Through the middle of a wafer robot's column runs a hollow shaft that turns the arm and leads air tubes and wires up to it, in a liner 14 mm outside. Measured up from the top face of its lower bearing, which has a 17 mm bore, is 5 mm wide and is held from below by a 5 mm nut M17 x 1, a drive pulley's 19 mm split hub grips the shaft from 14.5 to 24 mm, with a screw at 19.25 mm that sets its angle; other parts leave a 24 mm bore from 45.5 mm up and 28 mm from 75 mm up; and a head is brazed on by a socket 17.1 mm wide and 14 mm deep, whose mouth lies at 457.5 mm. The head's bearing, of 20 mm bore, is slipped on from below afterwards, the drive's peak is 24 N m, and 20 shafts a year go into cleanrooms.

I start from drawn 304 tube, because a 14 mm hole through 482.5 mm of solid bar would be slow to drill. The ends are turned, and the body is ground without coating, so that its fit in the hub stays true.

The body measures 18.98 mm. That is 0.02 mm under the split hub, which closes on it, and the 20 mm bearing passes over it with 0.5 mm all round.

Both ends are turned down to 17 mm. The lower one leaves a shoulder, against which the nut draws the bearing. The upper one enters the head's socket with 0.1 mm for the braze.

The thinnest section under torque is the upper neck, 17 mm outside and 14 inside: 24,000 x 8.5 / 4,430 = 46 MPa, well within 304's strength. A flat 0.5 mm deep takes the screw that sets the pulley's angle; the clamped hub carries the torque.

The part in CadQuery (millimetres):

```python
"""Turn shaft. The inner hollow shaft, which turns the arm and carries the tubes; z = 0 lies 477 mm above the top face of the lower bearing.

The upper bearing passes freely over its body; the lock nut draws the lower one against its shoulder."""

import cadquery as cq

CARRIAGE_T = 15
MOTOR_PLATE_TOP = 327
WHEEL_W = 17
TURN_BELT_Z = 350
TURN_SHAFT_BORE = 14
TURN_HEAD_SOCKET = 14
TURN_SHAFT_D = 19
TURN_SHAFT_PLAY = 0.02
TURN_HUB_H = 10
SHAFT_BEARING = (20, 32, 7)
JOINT_BEARING = (17, 26, 5)
UPPER_Z = 780
ARM_SHAFT_TOP = UPPER_Z + 1.5
UPPER_PULLEY_Z = 794
JOINT_NUT_H = 5

TURN_SHAFT_LOW = MOTOR_PLATE_TOP - CARRIAGE_T - JOINT_NUT_H - 1
TURN_HEAD_LOW = ARM_SHAFT_TOP - SHAFT_BEARING[2] - UPPER_PULLEY_Z
TURN_SHOULDERS = (MOTOR_PLATE_TOP - CARRIAGE_T + JOINT_BEARING[2] - UPPER_PULLEY_Z, TURN_HEAD_LOW - 0.5)
TURN_HUB_LOW, HUB_CAP_H = -WHEEL_W / 2 - TURN_HUB_H, TURN_HUB_H - 0.5
TURN_SET_SCREW = (0, TURN_SHAFT_D / 2 - 0.5, TURN_BELT_Z - UPPER_PULLEY_Z + TURN_HUB_LOW + HUB_CAP_H / 2)

journal, low, top = JOINT_BEARING[0], TURN_SHAFT_LOW - UPPER_PULLEY_Z, TURN_HEAD_LOW + TURN_HEAD_SOCKET

body = (
    cq.Workplane("XY", origin=(0, 0, TURN_SHOULDERS[0]))
    .circle((TURN_SHAFT_D - TURN_SHAFT_PLAY) / 2)
    .extrude(TURN_SHOULDERS[1] - TURN_SHOULDERS[0])
)
set_screw_flat = cq.Workplane("XY", origin=TURN_SET_SCREW).box(8, 1, 6, centered=(True, False, True))

shaft = (
    cq.Workplane("XY", origin=(0, 0, low))
    .circle(journal / 2)
    .extrude(top - low)
    .edges("%CIRCLE")
    .chamfer(0.5)
    .union(body)
    .faces(">Z")
    .workplane()
    .hole(TURN_SHAFT_BORE)
    .cut(set_screw_flat)
)

result = shaft
```
